A research rover's flat frame has one long member down each side. This is that member; 200 are needed a year.

Datum: mid-length, and the inner side face.
- Length 730 mm. Top and bottom are flush with 20 mm high cross members.
- Eight cross members butt on the inner face at ±81, ±177, ±259 and ±355 mm. Each has a 5 mm dowel standing out 9 mm at mid-height, which must slip in by hand.
- Brackets hold each joint with M5 screws into the inner face, 22 and 42 mm from the cross member's middle, toward mid-length.
- The deck takes M4 screws from above, 10 mm from the inner face, at 0, ±188 and ±355 mm.
- Suspension hangers take M5 screws from below, 30 mm from the inner face, 52 mm either side of ±129 and ±307 mm. Each pushes up with 86 N.
- The shop can't weld aluminium. Dry indoor use.

Most of these fixings fall on straight lines, so a slotted profile gives them without a tapped hole. The deck's line and the hangers' line are 20 mm apart, which is the pitch of a 20 × 40 section laid flat. It has two slots above, two below and one in each edge, all 6.2 mm wide for M4 and M5 slot nuts.

The bar is stock 6063-T6, sawn to 730 mm. Slots alone would let the cross members slide, so the inner slot's floor has eight drilled holes at their positions. Each is 5.2 mm across, so the 5 mm dowel enters by hand, with a 0.3 mm lead-in. The holes end 9.5 mm below the face, so a dowel standing out 9 mm doesn't bottom before the joint closes.

A hanger's 86 N acts 10 mm from the section's middle and twists it with only 0.9 N m.

CAD program (CadQuery, mm):

```python
"""Side rail. The origin is the section's middle at mid-length; z runs along the rail, and the inner side face is at x = -20."""

import cadquery as cq

PROFILE = 20
SLOT, LIP, SLOT_ROOM, SLOT_WALL, SLOT_DEEP, SLOT_FLOOR = 6.2, 1.6, 11, 1.8, 6.2, 5.4
CORE_HOLE, PROFILE_EDGE, PROFILE_WEB = 4.2, 1.5, 1.6
FRAME_L = 730
POST_Y = 48  # from an axle, where a hanger has its middle, to the cross member on each side
OUTER_AXLE, INNER_AXLE = 307, 129
AXLES = (-OUTER_AXLE, -INNER_AXLE, INNER_AXLE, OUTER_AXLE)
CROSS_RAILS = [y + s * POST_Y for y in AXLES for s in (-1, 1)]
PIN_HOLE = 5.2  # drilled, where the pin slips in by hand
LOCATING_DEEP = 9.5
EDGE = 0.3  # edge break and lead-in of machined pieces


def profile_bar(length):
    """20 x 40 T-slot bar, centred on the origin."""
    top = PROFILE / 2
    half = [(SLOT / 2, top + 1), (SLOT / 2, top - LIP), (SLOT_ROOM / 2, top - LIP), (SLOT_ROOM / 2, top - LIP - SLOT_WALL), (SLOT_FLOOR / 2, top - SLOT_DEEP)]
    groove = (
        cq.Workplane("XY")
        .polyline([(-x, y) for x, y in half] + half[::-1])
        .close()
        .extrude(length / 2, both=True)
    )

    # the void between the two cores
    neck, wide = top - SLOT_ROOM / 2 - PROFILE_WEB, SLOT_DEEP
    side = [(neck, LIP - top), (neck, -SLOT_ROOM / 2 - 0.4), (wide, -SLOT_FLOOR / 2), (wide, SLOT_FLOOR / 2), (neck, SLOT_ROOM / 2 + 0.4), (neck, top - LIP)]

    bar = (
        cq.Workplane("XY")
        .box(2 * PROFILE, PROFILE, length)
        .edges("|Z")
        .fillet(PROFILE_EDGE)
        .faces(">Z")
        .workplane(origin=(0, 0, 0))
        .pushPoints([(-top, 0), (top, 0)])
        .hole(CORE_HOLE)
        .faces(">Z")
        .workplane(origin=(0, 0, 0))
        .polyline(side + [(-x, -y) for x, y in side])
        .close()
        .cutThruAll()
    )
    for x, turns in ((-top, (0, 90, 180)), (top, (0, 180, 270))):
        for turn in turns:
            bar = bar.cut(groove.rotate((0, 0, 0), (0, 0, 1), turn).translate((x, 0, 0)))
    return bar


def drilled(d, deep, mouth):
    """A blind hole into the inner side face, with the drill's point, and a lead-in where the metal begins, at the depth mouth."""
    return (
        cq.Workplane("XZ", origin=(-PROFILE, 0, 0))
        .polyline([
            (0, 0),
            (0, d / 2 + EDGE),
            (mouth, d / 2 + EDGE),
            (mouth + EDGE, d / 2),
            (deep, d / 2),
            (deep + 0.3 * d, 0),
        ])
        .close()
        .revolve(360, (0, 0, 0), (1, 0, 0))
    )


bar = profile_bar(FRAME_L)
hole = drilled(PIN_HOLE, LOCATING_DEEP, SLOT_DEEP)
for y in CROSS_RAILS:
    bar = bar.cut(hole.translate((0, 0, y)))

result = bar
```
